This cap closes the top of a wall-mounted car charger and locks the box to its wall plate.

- Datum: middle of the shell's upper front edge; x to the right, y toward the wall, z up.
- Shell: a tube with 3 mm walls, its end falling 20° toward the wall. Corners in plan: (±105, 0), (±105, 38), (±61, 72); radii 20 mm in front, 12 mm elsewhere. Inside, thick bands at the back reach y = 66.
- Foam ring on the wall's end, 3 x 3 mm, 0.6 mm inside the outline: close it to 2.1 mm.
- Ports for 4.2 mm tapping screws with 8 mm heads and washers: (±30, 10.5), (±90.5, 27), (±57, 56.5).
- Upright locking screw at (0, 79): shoulder 5.5 mm across, from z = -32.75 to -24.75, under an 8.5 mm head. The box comes off if it rises 12 mm. The screw must prevent that, yet carry no weight.
- Wall at y = 90.
- Rain, IP54.
- 20,000 a year.

Water and the lock shape this cap. It is moulded in PC V0 and follows the shell's 20° slope, so rain runs off toward the wall.

The underside is hollowed 2.1 mm deep, which leaves a 2.3 mm skin. Two 1 mm walls form the foam's groove. Six 12 mm bosses, level with the cap's edge, land on the shell. They set the foam's squeeze at 30%, however hard the screws are driven.

The screw seats are cut level into the slope, so heads and washers lie flat. The 5.4 mm holes let each screw shift about 0.5 mm to find its port.

The rear screws are 114 mm apart, and the foam would bow the edge up between them. A rib 100 mm long and about 12 mm deep stiffens it.

The locking lug is 6.4 mm thick on an 8 mm shoulder. That leaves 0.8 mm above and below, so the screw carries no weight, but stops the box long before 12 mm.

The part in FreeCAD (millimetres):

```python
"""Top cap."""

import math
import FreeCAD as App
import Part
from FreeCAD import Vector

WIDTH = 210
DEPTH = 72
SIDE, BACK, FRONT_R, REAR_R = 38, 122, 20, 12
MITRE = 20
FALL = math.tan(math.radians(MITRE))
DRAFT = 1
PORTS = [(s * x, y) for x, y in ((30, 10.5), (90.5, 27), (57, 56.5)) for s in (1, -1)]
SEAT = 3.2
CAP_HOLE, CAP_WELL, CAP_BOSS = 5.4, 9.2, 12  # each screw floats about 0.5 to find its port, as the holes narrow downward
PROUD = 0.5
LIP = 1
TOP_CAP = 4.7
FOAM_SHUT = 2.1
FOAM_W = 3
GROOVE, GROOVE_OUT, GROOVE_IN = FOAM_SHUT / math.cos(math.radians(MITRE)), LIP - PROUD, LIP - PROUD + FOAM_W + 0.2
LOCK = (0, 79)
LOCK_HOLE = 6.2
UP, DOWN = Vector(0, 0, 1), Vector(0, 0, -1)


def peg(at, d, length, draft=DRAFT, way=UP):
    """Round boss or cored hole, d across where it starts; a negative draft widens it."""
    return Part.makeCone(d / 2, d / 2 - length * math.tan(math.radians(draft)), length, Vector(*at), way)


def mitred(x, y, r, rise):
    """An upright round where it meets the plane of the mitre, lifted by rise; it starts at the front."""
    z = rise - y * FALL
    return Part.Ellipse(Vector(x, y - r, z + r * FALL), Vector(x + r, y, z), Vector(x, y, z))


def outline(inset, rise):
    """The housing's section, on the plane of the mitre lifted by rise."""
    turn = math.atan2((WIDTH - BACK) / 2, DEPTH - SIDE)
    square = math.pi / 2
    # centre, radius, first and last angle of each rounded corner
    corners = [
        (WIDTH / 2 - FRONT_R, FRONT_R, FRONT_R, -square, 0),
        (WIDTH / 2 - REAR_R, SIDE - REAR_R * math.tan(turn / 2), REAR_R, 0, turn),
        (BACK / 2 - REAR_R * math.tan((square - turn) / 2), DEPTH - REAR_R, REAR_R, turn, square),
    ]
    corners += [(-x, y, r, math.pi - b, math.pi - a) for x, y, r, a, b in corners[::-1]]
    arcs = [Part.ArcOfEllipse(mitred(x, y, r - inset, rise), a + square, b + square) for x, y, r, a, b in corners]
    edges = []
    for arc, following in zip(arcs, arcs[1:] + arcs[:1]):
        edges += [arc.toShape(), Part.LineSegment(arc.EndPoint, following.StartPoint).toShape()]
    return Part.Wire(edges)


def layer(*levels):
    """A slanted slab through levels of (inset from the housing's section, rise)."""
    return Part.makeLoft([outline(inset, rise) for inset, rise in levels], True, True)


def collar(at, *levels):
    """An upright round with slanted ends, through levels of (diameter, rise)."""
    return Part.makeLoft([Part.Wire([mitred(*at, d / 2, rise).toShape()]) for d, rise in levels], True, True)


def slot(y, z, length, r):
    """A level slot along x, length between the centres of its ends."""
    x = length / 2
    return Part.Wire([
        Part.LineSegment(Vector(-x, y - r, z), Vector(x, y - r, z)).toShape(),
        Part.Arc(Vector(x, y - r, z), Vector(x + r, y, z), Vector(x, y + r, z)).toShape(),
        Part.LineSegment(Vector(x, y + r, z), Vector(-x, y + r, z)).toShape(),
        Part.Arc(Vector(-x, y + r, z), Vector(-x - r, y, z), Vector(-x, y - r, z)).toShape(),
    ])


def seat(y, side):
    """Height of a level screw seat over (1) or under (-1) the mitre."""
    return -y * FALL + side * SEAT


cap = layer((-PROUD, 0), (-PROUD + 0.1, TOP_CAP - 1.2), (0.8, TOP_CAP))
lug = collar((LOCK[0], DEPTH + 2), (22, 0), (21.8, TOP_CAP))  # locking lug
boss = peg((*LOCK, seat(LOCK[1], -1)), 10, 5.5, -DRAFT)
cap = cap.fuse(lug).removeSplitter().fuse(boss).removeSplitter()
cap = cap.cut(layer((GROOVE_OUT, 0), (GROOVE_OUT + 0.05, GROOVE)))

# inner wall of the gasket's groove
wall = layer((GROOVE_IN, 0), (GROOVE_IN - 0.05, GROOVE))
wall = wall.cut(layer((GROOVE_IN + LIP, 0), (GROOVE_IN + LIP + 0.1, GROOVE)))

# rib that keeps the rear edge on its gasket
rib_y, rib_z = DEPTH - 8.5, seat(DEPTH - 8.5, 1)
rib = Part.makeLoft([
    slot(rib_y, rib_z - 13, 100 - 1.6, 0.8 - 13 * math.tan(math.radians(DRAFT))),
    slot(rib_y, rib_z, 100 - 1.6, 0.8),
], True, True)

collars = [collar(at, (CAP_BOSS, 0), (CAP_BOSS + 0.2, GROOVE)) for at in PORTS]
cap = cap.fuse([wall, rib] + collars).removeSplitter()

for places, hole in ((PORTS, CAP_HOLE), ([LOCK], LOCK_HOLE)):
    seats = [(x, y, seat(y, 1)) for x, y in places]
    cap = cap.cut([peg(at, CAP_WELL, 6, -DRAFT) for at in seats])
    cap = cap.cut([peg(at, hole, 2 * SEAT, DRAFT, DOWN) for at in seats])

result = cap
Part.show(result)
```
